- What it is for: one side member of the frame that carries a patient's thigh in a motorised leg exerciser.
- All positions are from the knee axis, along the member.
- Knee hinge: a 22 mm round collar ends at 30 mm. From there a 19.25 mm spigot, 22 mm long, enters the member. A 4 mm spring pin crosses both at 41 mm, square to the hinge axis.
- Buckle plate, steel, on the outer side at 167 mm.
- Link boss, stainless steel, 16 mm across, on the outer side at 207 mm.
- Cross bow, a 12 mm steel tube that meets the member from below at 227 mm, where their axes cross. It leans 5° from square, away from the knee as it goes down.
- A push-in plug closes the far end.
- Worst load: 32 N m of bending at the knee end, when the hinge stands on its stop.
- Two per machine, 800 a year; wiped with disinfectant.

The hinge's collar is 22 mm outside and its spigot 19.25 mm, so a 22 × 1.5 tube fits both with little to remove. S235 takes the three welds and the powder coat.

It is sawn to 208 mm, from 30 to 238 mm. The bow's far edge is at about 234 mm, which leaves some 4 mm of tube for the weld.

The 19 mm bore is opened to 19.3 mm for 23 mm, 1 mm deeper than the spigot, so the collar meets the tube's end first. The seat is reamed after welding, because heat pulls the bore out of round. A 0.4 mm chamfer leads the spigot in.

The pin's 4 mm hole lies in the most strained fibres. The section there keeps about 320 mm³, so 32 N m gives 100 MPa, even if the spigot inside is ignored.

The model, in FreeCAD:

```python
"""Thigh tube."""

import FreeCAD as App
import Part
from FreeCAD import Vector

TUBE_D = 22
TUBE_WALL = 1.5
TUBE_R = TUBE_D / 2
TUBE_BORE = TUBE_D - 2 * TUBE_WALL
TUBE_START = 30  # from the knee axis
THIGH_END = 238
TUBE_SEAT = 19.3  # reamed for the hinge's spigot
SEAT_LEAD = 0.4  # chamfer at the mouth of each seat
SEATED_D = TUBE_SEAT - 0.05
CROSS_PIN_D = 4
KNUCKLE_SPIGOT = (SEATED_D, 22)
KNUCKLE_PIN_AT = 41

seat_end = -TUBE_START - KNUCKLE_SPIGOT[1] - 1

# half section of the tube, turned about x
profile = Part.makePolygon([
    Vector(-THIGH_END, TUBE_BORE / 2, 0),
    Vector(-THIGH_END, TUBE_R, 0),
    Vector(-TUBE_START, TUBE_R, 0),
    Vector(-TUBE_START, TUBE_SEAT / 2 + SEAT_LEAD, 0),
    Vector(-TUBE_START - SEAT_LEAD, TUBE_SEAT / 2, 0),
    Vector(seat_end, TUBE_SEAT / 2, 0),
    Vector(seat_end, TUBE_BORE / 2, 0),
    Vector(-THIGH_END, TUBE_BORE / 2, 0),
])
tube = Part.Face(profile).revolve(Vector(0, 0, 0), Vector(1, 0, 0), 360)

cross_pin = Part.makeCylinder(CROSS_PIN_D / 2, 2 * TUBE_D, Vector(-KNUCKLE_PIN_AT, 0, -TUBE_D))

result = tube.cut(cross_pin)
Part.show(result)
```
